- The fixed outer friction face of a holding brake: springs press a lined disc against it.
- Datum: the friction face and the shaft axis.
- Lining ring: 92 to 112 mm across, pressed on with 1,740 N. The plate takes half the brake's 53 N m.
- Three M6 screws through spacers hold it, on a 126 mm circle at 0°, 120° and 240°.
- Three more screws, on the same circle at 60°, 180° and 300°, fix the brake's body behind it. A hex key must reach them past this plate.
- A toothed hub 52 mm across turns in its middle.
- The housing around it is 153 mm across at its narrowest.
- Dry, up to about 100 °C. 3,000 a year.

A flat ring with holes is quickest to laser-cut. Both faces are then ground, since the disc has only 0.2 mm of travel to come free and a warped plate would drag. Mild steel S235 is hard enough for a face that holds and seldom slips.

The ring is 144 mm outside, 60 mm in the bore to clear the hub, and 4.7 mm thick. Notches 12 mm wide let the hex key through. They reach in to 57 mm radius, one millimetre short of the lining, so the friction face stays whole.

The notches lie midway between the supports, where 27 mm of width is left. Taken as a hinged beam, each third carries 580 N over 109 mm: 7,900 N mm on 99 mm³, or about 80 MPa. Bending takes some of the release gap, about 0.04 mm if the spans act as clamped and up to 0.2 mm if hinged. Release is therefore to be tested on the first brakes.

CAD program (build123d, mm):

```python
"""Brake cover plate. Its back lies on Z = 0, its friction face on Z = 4.7."""

import math
from build123d import *

CLEAR = {3: 3.4, 4: 4.5, 5: 5.5, 6: 6.6, 10: 11}
BRAKE_D = 144
BRAKE_PCD = 126
BRAKE_M = 6
SPACER_ANGLE = 0
FIXING_ANGLE = 60
COVER_PLATE_T = 4.7
COVER_PLATE_BORE = 60
KEY_NOTCH = 12


def polar(r, angle):
    return r * math.cos(math.radians(angle)), r * math.sin(math.radians(angle))


def circle_of(pcd, count, start=0):
    return [polar(pcd / 2, start + k * 360 / count) for k in range(count)]


SPACER_HOLES = circle_of(BRAKE_PCD, 3, SPACER_ANGLE)


def brake_plate(bore, notches):
    """A ring with notches in its rim: (first angle, width) for each set of three."""
    with BuildSketch() as s:
        Circle(BRAKE_D / 2)
        Circle(bore / 2, mode=Mode.SUBTRACT)
        for angle, width in notches:
            with PolarLocations(BRAKE_PCD / 2 + 10, 3, angle):
                SlotCenterToCenter(20, width, mode=Mode.SUBTRACT)
        fillet([v for v in s.vertices() if abs(math.hypot(v.X, v.Y) - BRAKE_D / 2) < 0.01 and abs(v.Y) > 0.01], 1.5)
    return s.sketch


with BuildPart() as p:
    extrude(brake_plate(COVER_PLATE_BORE, [(FIXING_ANGLE, KEY_NOTCH)]), amount=COVER_PLATE_T)
    with Locations(*SPACER_HOLES):
        Hole(CLEAR[BRAKE_M] / 2)

result = p.part
```
